The driven roller of a conveyor turns on a fixed axle between two side rails. Measure along it from the roller's middle.

- Two 6205 bearings, 25 × 52 × 15 mm, have their inner faces at 597 mm either side. The one at the drive end must fix the roller endwise; the other must float at least 0.5 mm each way. Standard 25 mm circlips hold them.
- The roller's bore is 47.6 mm.
- At the drive end, the axle's end face is pulled against a flat seat at 618.5 mm by an M12 × 40 screw, 20.5 mm of which lies outside the axle. It is tightened to 110 N m, and the axle must be held from turning meanwhile.
- At the other end, a 26 mm hole in a 5.7 mm rail starts at 625.5 mm. The rails' spacing may vary by 3 mm either way.
- Load: 4.2 kN across the drive-end bearing. It may tilt 0.15 degrees.
- 200 a year.

Tilt at the loaded bearing decides the body. The load acts 14 mm from the seat and bends the axle with 59 N m. Taken as simply supported, a 38 mm body slopes about 0.07 degrees there. A plain 25 mm bar would slope 0.34 degrees, too much for the bearing. I turn it from C45 bright bar, which also gives the M12 thread strength.

The body steps to 31 mm for the last 5 mm before each bearing, so it bears on the inner ring only. The journals are 24.99 mm. At the drive end, shoulder and circlip hold the bearing to 0.1 mm, the circlip's play in its groove; at the other they leave at least 0.6 mm each way.

The drive end is tapped 24 mm deep, and 19.5 mm of screw enters. The other end is plain and runs to 635 mm, so it stands 9.5 mm into the rail and slides to suit its spacing. A 6 mm cross hole at 618.5 mm, between roller and rail, takes a pin that holds the axle until the screw is tight. Friction at the seat does most of the holding: at a coefficient of 0.12, each kN of pull lets the seat hold 1.13 N m, while the thread turns the axle with 1.03 N m. With 0.15 in the thread that becomes 1.22 N m, and the seat slips. So the pin stays in up to 110 N m: at about 51 kN of pull it then has 4.5 N m to hold, which bends a 6 mm steel pin, held at one end, with about 210 MPa.

With the rails 3 mm closer, the rail starts at 622.5 mm. The cross hole reaches to 621.5 mm, so the pin clears that rail by 1 mm; with the hole at 620 mm it would foul it by 0.5 mm. Toward the roller, 1.6 mm is left between the hole and the circlip's groove.

CAD program (OpenSCAD, mm):

```openscad
// Drive axle, its origin at the roller's middle and its drive end toward +x. That end is tapped for its screw. The other lies in the hole in its rail, where it can slide to suit the rails' spacing.

$fn = 96;

IN = 25.4;
CORE = 10.2;  // drill for the tapped hole, M12
GROOVE_D = 23.9;  // the circlip's groove: diameter, width
GROOVE_W = 1.3;
BETWEEN_RAILS = 49 * IN;
TUBE_L = 1226;
TUBE_X = 1.5;  // the roller's middle lies this much nearer the drive end than the middle between the rails
AXLE_L = BETWEEN_RAILS + 1 * IN;
DRIVE_AXLE_D = 38;
ABUTMENT_D = 31;
ABUTMENT_L = 5;
BALL_BORE = 25;
BALL_W = 15;
SEAT_L = 16;
SEAT_X = TUBE_L / 2 - SEAT_L;
AXLE_JOURNAL_D = BALL_BORE - 0.01;  // h6
AXLE_FLOAT = 0.6;  // the bearing at the drive end locates, the other floats either way
BOSS_X = 620;
AXLE_FACE_X = BOSS_X - TUBE_X;
AXLE_TAP_L = 24;
AXLE_DRILL_L = 30;
STUB_CHAMFER = 1.5;
TOMMY_D = 6;  // a pin through this hole holds the axle until its screw is tight
TOMMY_X = -618.5;  // the pin clears the rail by 1 with the rails 3 closer
LEAD_IN = 1;  // chamfer of the bearing's bore, which clears the radius at its shoulder; the axle's tapped end has half of it
ROOT_R = 0.8;
eps = 0.01;

// From the roller's middle to a bearing's shoulder
function journal_shoulder(play) = SEAT_X - play;

// From the roller's middle to the outer wall of its circlip's groove
function groove_wall(play) = SEAT_X + BALL_W + play + GROOVE_W;

// Half the section of the drive axle, from the roller's middle to one end: radius along x, length along y
module drive_axle_end(end, lead_in, play) {
    shoulder = journal_shoulder(play);
    wall = groove_wall(play);
    body = DRIVE_AXLE_D / 2;
    step = ABUTMENT_D / 2;
    journal = AXLE_JOURNAL_D / 2;
    neck = shoulder - ABUTMENT_L;

    difference() {
        polygon(concat(
            [[0, 0], [0, end], [journal - lead_in, end], [journal, end - lead_in]],
            [for (i = [0 : 24]) let (a = i * 90 / 24)
                [journal + ROOT_R * (1 - cos(a)), shoulder + ROOT_R * (1 - sin(a))]],
            [[step, shoulder], [step, neck], [body, neck - body + step], [body, 0]]
        ));
        translate([GROOVE_D / 2, wall - GROOVE_W])
            square([journal, GROOVE_W]);
    }
}

difference() {
    rotate([0, 90, 0])
        rotate_extrude()
            union() {
                mirror([0, 1])
                    drive_axle_end(AXLE_L / 2, STUB_CHAMFER, AXLE_FLOAT);
                drive_axle_end(AXLE_FACE_X, LEAD_IN / 2, 0);
            }

    translate([TOMMY_X, 0, 0])
        cylinder(h = DRIVE_AXLE_D, d = TOMMY_D, center = true);

    // M12
    translate([AXLE_FACE_X - AXLE_TAP_L, 0, 0])
        rotate([0, 90, 0])
            cylinder(h = AXLE_TAP_L + eps, d = 12);
    translate([AXLE_FACE_X - AXLE_DRILL_L, 0, 0])
        rotate([0, 90, 0])
            cylinder(h = AXLE_DRILL_L + eps, d = CORE);
}
```
